- It takes the torque of a robot's shoulder motor into the reducer.
- Datum: the motor's mounting face. The shaft is 22 mm across and ends at 55 mm, with a 6 mm key standing 2.5 mm proud from 8 to 48 mm, and an M6 thread in its end.
- It drives two planets of 54 teeth, module 1, whose axes lie 36 mm from the shaft's. Their teeth span 88 to 95 mm.
- A lip seal for a 35 mm shaft sits at 7 to 14 mm and keeps the reducer's grease out of the motor.
- Room: the motor's pilot ends at 5 mm; a 38 mm bore surrounds the part inside the reducer; a wall closes the space at 98 mm.
- Peak torque 10.6 N m, up to 4,000 rpm, reversing.
- It is fitted to the motor first, and both go in together.
- 400 a year.

The centre distance fixes the teeth: 2 × 36 − 54 = 18. Two planets share 10.6 N m at a 9 mm radius, 590 N each. Over 7 mm of face that bends a tooth with about 590 / (7 × 1 × 0.31) = 270 MPa. This and the wear call for case-hardened 16MnCr5, hobbed and then ground.

One piece combines gear and hub. The hub is 35 mm across for the seal and passes the 38 mm bore. It narrows to 15 mm before the teeth, which gives the hob room to run out.

The shaft's bore is blind, so the keyway can't be cut right through. It runs 33 mm into a relief groove, and 6 mm of plain bore behind that still guide the shaft's end.

An M6 × 40 screw through the middle holds the pinion on the shaft. Its head is sunk inside the gear, on a sealing washer that closes this path to the grease. At least 2.2 mm of wall remain beside the head.

CAD program (CadQuery, mm):

```python
"""J2 pinion."""

import math
import cadquery as cq

LEAD = 0.5  # lead-in chamfer of seats and spigots
CLEAR = {2: 2.4, 3: 3.4, 4: 4.5, 5: 5.5, 6: 6.6, 8: 9, 10: 11, 12: 13.5, 16: 18}  # ISO 273 medium

# 1.5 kW 4.8 Nm 130 mm motor
PILOT_H = 5
SHAFT = 22
REACH = 55
KEY = 6
END_TAP = 6

KEY_ROOM = 2.8
# groove in a pinion's bore into which the keyway runs out, and the bore that is left behind it
RELIEF_DEEP = 3.5
RELIEF_CORNER = 0.5
RELIEF_LAND = 6

PLANET_Z = (66, 73)
GAP = 22
MODULE = 1
TEETH = 18
SLEEVE = 35
SCREW = 40
KEYWAY = 33
BACKLASH = 0.06
SEAL_WASHERS = {5: (9, 1), 6: (10, 1), 8: (18, 2.5), 12: (24, 3)}  # outside and thickness, under the screws that pass through a grease room; M8 and M12 are hardened


def polar(r, angle):
    return r * math.cos(math.radians(angle)), r * math.sin(math.radians(angle))


def involute(module, teeth, backlash):
    """(radius, half the tooth's angle in degrees) from the root up a 20 degree flank."""
    pitch, pressure = module * teeth / 2, math.radians(20)
    base, root, tip = pitch * math.cos(pressure), pitch - 1.25 * module, pitch + module

    def unrolled(r):
        a = math.acos(min(base / r, 1))
        return math.tan(a) - a

    low = max(base, root)
    return [
        (r, math.degrees((math.pi * module / 2 - backlash) / (2 * pitch) + unrolled(pitch) - unrolled(r)))
        for r in (root, low, (low + tip) / 2, tip)
    ]


def spur_gear(module, teeth, z0, z1):
    """A spur gear with a tooth on +x."""
    flank = involute(module, teeth, BACKLASH)
    outline = cq.Workplane("XY", origin=(0, 0, z0))
    for k in range(teeth):
        up, down = ([polar(r, 360 * k / teeth + way * half) for r, half in flank] for way in (-1, 1))
        outline = outline.lineTo(*up[0]) if k else outline.moveTo(*up[0])
        outline = (
            outline.lineTo(*up[1])
            .threePointArc(up[2], up[3])
            .lineTo(*down[3])
            .threePointArc(down[2], down[1])
            .lineTo(*down[0])
        )
    return outline.close().extrude(z1 - z0)


start = PILOT_H + 1
teeth_z0, teeth_z1 = GAP + PLANET_Z[0] - 2, GAP + PLANET_Z[1] + 1
seat = REACH + SCREW - 2 * END_TAP
hole = CLEAR[END_TAP] / 2
head = SEAL_WASHERS[END_TAP][0] / 2 + 0.25
sleeve_r, sleeve_end = SLEEVE / 2, REACH + 6
neck_r = MODULE * (TEETH - 3) / 2
tip_r = MODULE * (TEETH + 2) / 2

outside = [
    (sleeve_r - LEAD, start),
    (sleeve_r, start + LEAD),
    (sleeve_r, sleeve_end - LEAD),
    (sleeve_r - LEAD, sleeve_end),
    (neck_r, sleeve_end),
    (neck_r, teeth_z0),
    (tip_r - LEAD, teeth_z0),
    (tip_r, teeth_z0 + LEAD),
    (tip_r, teeth_z1 - LEAD),
    (tip_r - LEAD, teeth_z1),
]
bore = [
    (SHAFT / 2 + LEAD, start),
    (SHAFT / 2, start + LEAD),
    (SHAFT / 2, REACH),
    (hole, REACH),
    (hole, seat),
    (head, seat),
    (head, teeth_z1),
]
blank = cq.Workplane("XZ").polyline(outside + bore[::-1]).close().revolve(360, (0, 0, 0), (0, 1, 0))

z0, z1 = start + KEYWAY, REACH - RELIEF_LAND
groove = (
    cq.Workplane("XY", origin=(0, 0, z0))
    .circle(SHAFT / 2 + RELIEF_DEEP)
    .extrude(z1 - z0)
    .edges("%CIRCLE")
    .fillet(RELIEF_CORNER)
)

tooth_gaps = (
    cq.Workplane("XY", origin=(0, 0, teeth_z0))
    .circle(sleeve_r)
    .extrude(teeth_z1 - teeth_z0)
    .cut(spur_gear(MODULE, TEETH, teeth_z0, teeth_z1))
)

keyway = cq.Workplane("XY", origin=(0, 0, start)).box(
    SHAFT / 2 + KEY_ROOM, KEY, KEYWAY, centered=(False, True, False)
)

result = blank.cut(groove).cut(tooth_gaps).cut(keyway)
```
